A spring-applied holding brake squeezes a friction disc against a plate that stands still. Design that plate. All sizes are about the shaft's axis.

- The disc rubs on a ring from 32.5 to 38.5 mm diameter, pressed with 160 N. Half of the brake's 2.0 N m goes into this plate. The shaft is at rest whenever the brake is on.
- Three M2.5 cap screws, heads 4.5 mm across, hold it on spacer sleeves, also 4.5 mm across, on a 44 mm circle at 30, 150 and 270 degrees.
- A toothed hub, 23.6 mm across, turns inside it.
- The space around it is 49.8 mm in diameter.
- The rubbing face must be flat, as it belongs to a 0.12 mm air gap. The brake is enclosed but not oiled.
- 20,000 a year.

A flat ring at this volume is a blanking job. I take S235 strip of 2.5 mm, tumble off the burrs and grind both faces to 2.3 mm, since a blanked face is not flat enough for a 0.12 mm gap. Phosphate protects it from rust without building up a thick layer.

The ring is 48.5 mm outside, 0.65 mm clear of its surroundings on each side. The 27 mm bore clears the turning hub by 1.7 mm and stays well inside the rubbing ring.

The screws pass through open notches 2.7 mm wide. Closed holes there would leave only 0.9 mm of metal to the rim, too little to punch cleanly in 2.5 mm strip. The notches end 20.65 mm from the axis, outside the rubbing ring's 19.25, so the disc never crosses an edge. Each screw head still bears on both sides of its notch.

CAD program (OpenSCAD, mm):

```openscad
// Fixed plate.

$fn = 192;

M25_CLEAR = 2.7;
BRAKE_PCD = 44;
GUIDE_ANGLE = 30;
PLATE_D = 48.5;
PLATE_T = 2.3;
PLATE_BORE = 27;
SCREW_NOTCHES = [for (k = [0:2]) [GUIDE_ANGLE + 120 * k, M25_CLEAR, (BRAKE_PCD - M25_CLEAR) / 2]];

module slot_overall(length, width) {
    hull()
        for (side = [-1, 1])
            translate([side * (length - width) / 2, 0])
                circle(d = width);
}

module brake_plate_outline(outside, bore, notches) {
    difference() {
        circle(d = outside);
        circle(d = bore);
        for (notch = notches) {
            angle = notch[0];
            width = notch[1];
            floor_r = notch[2];
            rotate(angle)
                translate([floor_r + width, 0])
                    slot_overall(2 * width, width);
        }
    }
}

linear_extrude(PLATE_T)
    brake_plate_outline(PLATE_D, PLATE_BORE, SCREW_NOTCHES);
```
